- Closes the back of a hollow steel column that houses a camera pole; welded in place, 50 a year.
- Datum: column's front edge and the floor.
- Stands between two upright side plates, 185 mm apart inside. Their rear edge rises 275 mm behind the front, turns forward at height 307 (R24), reaches 172 mm at height 335 (R36), and goes on upward.
- Above height 930 the side plates reach back again to hold a handle bar. The column's back stays where it was, to leave room for a hand.
- Below: a base plate with its top at 110.
- Above: the top sheet's underside, at about 979 over this place.
- The pole carries the camera; this part only closes the box and takes knocks.

With no load to carry but the odd knock, this can be thin sheet: 1.5 mm S235, laser cut as a plain strip 185 mm wide and bent twice. The two bends make the step over the column's foot and stiffen the sheet across.

I set it about 3 mm inside the side plates' edges, up to the handle. That leaves an inner corner for the weld and hides the sheet's edge. The bends follow at the same distance, so their radii are 21 and 39 mm where the plates have 24 and 36. Both are large for 1.5 mm sheet and can be pressed in steps.

At the handle the sheet ignores the plates' wings and runs straight up, which leaves the hand its room. It ends at height 977, just under the top sheet, so a small error in the bends doesn't lift that sheet.

The model, in OpenSCAD:

```openscad
// Column rear. x runs back from the column's front edge, y up from the floor, and z across from one side plate's inner face.

$fn = 96;

CASTOR_H = 100;
BASE_T = 10;
COLUMN_W = 190;
COLUMN_D = 172;
COLUMN_SIDE_T = 2.5;
COLUMN_SKIN = 1.5;
COLUMN_TOP = 945;
COLUMN_SLOPE = 13;
COLUMN_BACK = 275;
COLUMN_FOOT = 325;

BASE_TOP = CASTOR_H + BASE_T;

function column_top(y) = COLUMN_TOP + y * tan(COLUMN_SLOPE);

COLUMN_IN = COLUMN_W - 2 * COLUMN_SIDE_T;

// Each point is x, y and the radius of its bend.
column_rear_path = [
    [COLUMN_BACK - 3, BASE_TOP, 0],
    [COLUMN_BACK - 3, COLUMN_FOOT - 20, 21],
    [COLUMN_D - 3, COLUMN_FOOT + 8, 39],
    [COLUMN_D - 3, column_top(COLUMN_D) - 8, 0]
];

function arc(centre, r, from, to) =
    let (steps = ceil($fn * abs(to - from) / 360))
    [for (k = [0:steps])
        let (a = from + (to - from) * k / steps)
        centre + r * [cos(a), sin(a)]];

function reversed(points) = [for (k = [len(points) - 1:-1:0]) points[k]];

// One face of the bent sheet, moved to the left of the path.
function sheet_face(path, by) =
    let (
        low = path[1],
        high = path[2],
        turn = atan2(low.x - high.x, high.y - low.y),
        low_centre = [low.x - low[2], low.y - low[2] * tan(turn / 2)],
        high_centre = [high.x + high[2], high.y + high[2] * tan(turn / 2)]
    )
    concat(
        [[path[0].x - by, path[0].y]],
        arc(low_centre, low[2] - by, 0, turn),
        arc(high_centre, high[2] + by, 180 + turn, 180),
        [[path[3].x - by, path[3].y]]
    );

// The section of a bent sheet, which lies left of its path.
module strip(path, thickness) {
    polygon(concat(sheet_face(path, 0), reversed(sheet_face(path, thickness))));
}

module column_rear() {
    linear_extrude(COLUMN_IN)
        strip(column_rear_path, COLUMN_SKIN);
}

column_rear();
```
